In a 3D printer's head this plate lies between the feed motor in front and the head's body behind, and closes the filament path. Datum: filament axis, on the body's front face; y to the rear, z up.

- Motor: NEMA 17, face at y = -12, shaft at x = -4.25, z = 26, pointing rearward. Pilot 22 x 2; M3 threads at ±15.5, 4.5 deep.
- Motor and plate must hold together before the body is added. M3 x 40 screws from behind use the lower left and upper right threads.
- Gears up to 9.5 across at x = ±4.25, z = 26. The right one swings out with a door that fills y > -6.6, x > 5.5, z > 13.7.
- Heat sink: 12 mm neck, z = -1.9 to 4.1, between 16 mm collars; top, with its tube collet, at z = 8.8. Two M3 screws at x = ±10.5, z = 0.5 must clamp it.
- Liner: 4 mm, up to z = 18.4. Filament 1.75, entering at z = 47.
- A cover fills the space below z = -4.2. It also lies against the plate's front, up to z = 4.55, and there holds the heads of the clamp screws at y = -17.
- Fan for the heat sink: on the left at x = -21.5, centred at y = -4, z = -18.5. Its 38 mm mouth must stay open.
- 60,000 a year.

The plate fills the 12 mm between motor and body, and carries the front half of every hollow they share: sink, liner, filament, gears and door. Its lower left corner is cut away, 4.5 mm each way, for the fan's mouth.

Two M3 x 10 screws, sunk 6 mm from behind, fix it to the motor on the free diagonal. They leave 6 mm of plastic under the heads and reach 4 into the motor. Motor, gear and plate then go on as one unit, and the long screws tie the rest together.

Below z = 4.5 the rear face is set back 0.4 mm. Without this gap the plate would close on the body before the clamp screws could squeeze the sink's neck. The screws pass 2.8 mm of wall beside the neck.

PETG is printed lying on the motor's face. The pilot recess opens onto the print bed, so its ceiling rises as a 45 degree cone to the gear's opening and needs no support. Above the liner a 2.2 bore guides the filament close to the gears.

CAD program (CadQuery, mm):

```python
"""Extruder motor plate."""

import cadquery as cq

SIDES = (-1, 1)

M3_CLEAR = 3.4
M3_HEAD = 6.2
CLAMP_GAP = 0.4  # left between the halves of a split seat, so that its screws squeeze
MOTOR_W = 42.3
MOTOR_HOLES = 31
PILOT_D = 22
PILOT_H = 2
MOTOR_CORNERS = [(a * MOTOR_HOLES / 2, b * MOTOR_HOLES / 2) for a in SIDES for b in SIDES]
MOTOR_PLATE_T = 12
HEAD_TOP = 47
GEAR_MODULE = 0.5
GEAR_TEETH = 17
GEAR_ROOM = 10.6
GEAR_X, FEED_Z, TIP_Z = GEAR_MODULE * GEAR_TEETH / 2, 26, -54
BODY_LEFT, BODY_RIGHT, BODY_STEP = -GEAR_X - MOTOR_W / 2, -GEAR_X + MOTOR_W / 2, FEED_Z - MOTOR_W / 2
DUCT_LEFT, DUCT_RIGHT, PLATE_LOW = -21.5, 15, -4
FEED_HOLES = [(-GEAR_X + a, FEED_Z + b) for a, b in MOTOR_CORNERS]
DOOR_X = 5.5
DOOR_LOW = 13.7
DOOR_DEPTH = 6.6 + 0.4
PLATE_SCREWS = FEED_HOLES[1:3]
COVER_SCREW_X, COVER_SCREW_Z = 10.5, 0.5  # each side of the hot end's neck
COVER_SCREWS = [(s * COVER_SCREW_X, COVER_SCREW_Z) for s in SIDES]
FAN_BORE = 38
FAN_Y = -4
FAN_Z = -18.5
NOZZLE_L = 12.5
MELT_D = 2
BREAK_LOW = 4.5
BREAK_NECK = 2.1
BREAK_HIGH = 14.8
LINER_SEAT = 4
COLLAR_D = 16
NECK_D = 12
NECK_Z = 33
NECK_L = 6
SINK_L = 42.7
LINER_D = 4
LINER_L = 42.5
SINK_Z = TIP_Z + NOZZLE_L + BREAK_LOW + BREAK_NECK
LINER_Z = SINK_Z + BREAK_HIGH - LINER_SEAT


def head_rooms():
    """The hollows around the hot end: airway, hot end seat and filament path."""
    airway = (
        cq.Workplane("YZ", origin=(DUCT_LEFT, FAN_Y, FAN_Z))
        .circle(FAN_BORE / 2)
        .workplane(offset=-13 - DUCT_LEFT)
        .center(-FAN_Y, -20 - FAN_Z)
        .circle(24 / 2)
        .loft()
    )
    collar, neck, top = COLLAR_D / 2 + 0.2, NECK_D / 2, SINK_L + 1.5
    hot_end = (
        cq.Workplane("XZ", origin=(0, 0, SINK_Z))
        .polyline([
            (0, 20), (collar, 20), (collar, NECK_Z + 0.2), (neck, NECK_Z + 0.2),
            (neck, NECK_Z + NECK_L), (collar, NECK_Z + NECK_L), (collar, top), (0, top),
        ])
        .close()
        .revolve(360, (0, 0, 0), (0, 1, 0))
    )
    liner = cq.Workplane("XY").circle((LINER_D + 0.2) / 2).extrude(LINER_Z + LINER_L + 0.1)
    filament = cq.Workplane("XY").circle((MELT_D + 0.2) / 2).extrude(HEAD_TOP)
    return airway, hot_end, liner, filament


def make_extruder_motor_plate():
    # the sketch plane is the plate's face at y = 0, and cuts go down from it towards the motor
    part = (
        cq.Workplane("XZ")
        .polyline([
            (DUCT_LEFT, PLATE_LOW), (DUCT_RIGHT, PLATE_LOW), (DUCT_RIGHT, BODY_STEP - 2),
            (BODY_RIGHT, BODY_STEP), (BODY_RIGHT, HEAD_TOP), (BODY_LEFT + 3, HEAD_TOP),
            (BODY_LEFT, HEAD_TOP - 3), (BODY_LEFT, BODY_STEP), (DUCT_LEFT, BODY_STEP),
        ])
        .close()
        .extrude(MOTOR_PLATE_T)
    )
    for room in head_rooms():
        part = part.cut(room)

    # gear room and door pocket
    part = (
        part.pushPoints([(-GEAR_X, FEED_Z)]).circle(GEAR_ROOM / 2).cutBlind(MOTOR_PLATE_T)
        .pushPoints([(GEAR_X, FEED_Z)]).circle(GEAR_ROOM / 2).cutBlind(DOOR_DEPTH)
        .pushPoints([(DOOR_X + 0.3, FEED_Z - 0.7)]).circle(GEAR_ROOM / 2).cutBlind(DOOR_DEPTH)  # the idler gear swings out
        .polyline([
            (DOOR_X, DOOR_LOW - 0.8), (BODY_RIGHT, DOOR_LOW - 0.8), (BODY_RIGHT, HEAD_TOP),
            (DOOR_X - 0.5, HEAD_TOP), (DOOR_X - 0.5, FEED_Z), (DOOR_X, FEED_Z),
        ])
        .close()
        .cutBlind(DOOR_DEPTH)
    )

    # the motor's pilot
    r = PILOT_D / 2 + 0.2
    pilot = (
        cq.Workplane("XY", origin=(-GEAR_X, -MOTOR_PLATE_T, FEED_Z))
        .polyline([(0, 0), (r, 0), (r, PILOT_H + 0.2), (r - 6, PILOT_H + 6.2), (0, PILOT_H + 6.2)])
        .close()
        .revolve(360, (0, 0, 0), (0, 1, 0))
    )
    part = part.cut(pilot)

    # the cover's screws clamp the hot end's neck
    gap_top = BODY_STEP - 0.3
    part = (
        part.pushPoints([((DUCT_LEFT + DUCT_RIGHT) / 2, (PLATE_LOW + gap_top) / 2)])
        .rect(DUCT_RIGHT - DUCT_LEFT, gap_top - PLATE_LOW)
        .cutBlind(CLAMP_GAP)
    )

    # M3 clearance, and a counterbore for the plate's own screws
    return (
        part.pushPoints(FEED_HOLES + COVER_SCREWS).circle(M3_CLEAR / 2).cutBlind(MOTOR_PLATE_T)
        .pushPoints(PLATE_SCREWS).circle(M3_HEAD / 2).cutBlind(6)
    )


result = make_extruder_motor_plate()
```
